A skier reads and works the trainer's display through this front half of its case. Positions are across and up from the circuit board's centre, and forward from its rear face, where the case halves meet. The board is 114 × 122 × 1.6 mm. Four 2.9 mm tapping screws come through it from behind at (−52, 56), (52, 56), (−52, −56) and (52, −38). A display module, 84 mm square and 3 mm thick, sits at (−6.5, 3) with its face 8 mm forward. Eight rubber keys stick out: five of 15 × 8 mm at x = 47, y = 29, 15, 1, −13 and −27, and three of 18 × 9 mm at y = −50, x = −22.5, 7 and 42. Sweaty hands and knocks; 15,000 a year.

This is a shallow shell with many openings, so it is injection moulded in ABS, which takes knocks and gives a good visible face. It is 122 × 130 mm outside and 10 mm deep, with 2 mm walls that clear the board all round. Sides drafted 1.5 degrees let it leave the mould, and a 3.5 mm rounded front edge is kind to hands.

A 79 mm square window shows the display and leaves 2.5 mm of frame all round for gluing the module behind it. The key holes follow the keys' round-ended shape with 0.3 mm of play, so the keys move freely without wide gaps.

Four bosses, about 6 mm thick, reach back to the board's front face. Their 2.3 mm holes take the tapping screws, which clamp board and case together with no nuts. All openings face the front, so the mould needs no slides.

The part in FreeCAD (millimetres):

```python
"""Monitor front."""

import math

import FreeCAD as App
import Part
from FreeCAD import Vector

CASE_W = 122
CASE_H = 130
FRONT_D = 10
WALL = 2
DISPLAY_AT = (-6.5, 3)
DISPLAY_W = 79
KEYS = [((47, 1 + 14 * k), 15, 8) for k in (2, 1, 0, -1, -2)] + [((x, -50), 18, 9) for x in (-22.5, 7, 42)]
BOARD_T = 1.6
CASE_BOSSES = [(-52, 56), (52, 56), (-52, -56), (52, -38)]

Z_AXIS = Vector(0, 0, 1)


def turned(*points):
    """A profile of (r, z) corners, revolved about z."""
    corners = [Vector(r, 0, z) for r, z in points]
    face = Part.Face(Part.makePolygon(corners + corners[:1]))
    return face.revolve(Vector(0, 0, 0), Z_AXIS, 360)


def tray(width, length, height, corner, edge, draft=1):
    """A drafted block with round corners and a round top edge."""
    lean = height * math.tan(math.radians(draft))
    x, y = width / 2, length / 2
    cx, cy = x - corner, y - corner

    along_x = [
        Vector(-cx, -y, 0),
        Vector(-cx, y, 0),
        Vector(-cx, y - lean, height),
        Vector(-cx, -y + lean, height),
    ]
    along_y = [
        Vector(-x, -cy, 0),
        Vector(x, -cy, 0),
        Vector(x - lean, -cy, height),
        Vector(-x + lean, -cy, height),
    ]
    slab_x = Part.Face(Part.makePolygon(along_x + along_x[:1])).extrude(Vector(2 * cx, 0, 0))
    slab_y = Part.Face(Part.makePolygon(along_y + along_y[:1])).extrude(Vector(0, 2 * cy, 0))

    # a quarter cone in each corner
    quarter = Part.makeCone(corner, corner - lean, height, Vector(0, 0, 0), Z_AXIS, 90)
    corners = [
        quarter.rotated(Vector(0, 0, 0), Z_AXIS, angle).translated(Vector(px, py, 0))
        for angle, px, py in ((0, cx, cy), (90, -cx, cy), (180, -cx, -cy), (270, cx, -cy))
    ]

    block = slab_x.multiFuse([slab_y] + corners).removeSplitter()
    top_edges = [e for e in block.Edges if e.BoundBox.ZMin > height - 0.01]
    return block.makeFillet(edge, top_edges)


def case_body(depth, inset):
    return tray(CASE_W - 2 * inset, CASE_H - 2 * inset, depth - inset, 6 - inset, 3.5 - inset, 1.5)


def slot(length, width, height):
    """A round-ended block along x, centred on the origin in plan."""
    r = width / 2
    c = length / 2 - r
    outline = Part.Wire([
        Part.LineSegment(Vector(-c, -r, 0), Vector(c, -r, 0)).toShape(),
        Part.Arc(Vector(c, -r, 0), Vector(c + r, 0, 0), Vector(c, r, 0)).toShape(),
        Part.LineSegment(Vector(c, r, 0), Vector(-c, r, 0)).toShape(),
        Part.Arc(Vector(-c, r, 0), Vector(-c - r, 0, 0), Vector(-c, -r, 0)).toShape(),
    ])
    return Part.Face(outline).extrude(Vector(0, 0, height))


part = case_body(FRONT_D, 0).cut(case_body(FRONT_D, WALL))

boss = turned(
    (0, FRONT_D - WALL + 0.5),
    (3.1, FRONT_D - WALL + 0.5),
    (2.9, BOARD_T),
    (1.15, BOARD_T),
    (1.15, FRONT_D - WALL),
    (0, FRONT_D - WALL),
)
for x, y in CASE_BOSSES:
    part = part.fuse(boss.translated(Vector(x, y, 0)))

display = Part.makeBox(DISPLAY_W, DISPLAY_W, WALL, Vector(-DISPLAY_W / 2, -DISPLAY_W / 2, 0))
upright = [e for e in display.Edges if abs(e.tangentAt(e.FirstParameter).z) > 0.99]
display = display.makeFillet(2, upright).translated(Vector(*DISPLAY_AT, FRONT_D - WALL))
part = part.cut(display)

for at, w, h in KEYS:
    key = slot(w + 0.6, h + 0.6, WALL).translated(Vector(*at, FRONT_D - WALL))
    part = part.cut(key)

result = part.removeSplitter()
Part.show(result)
```
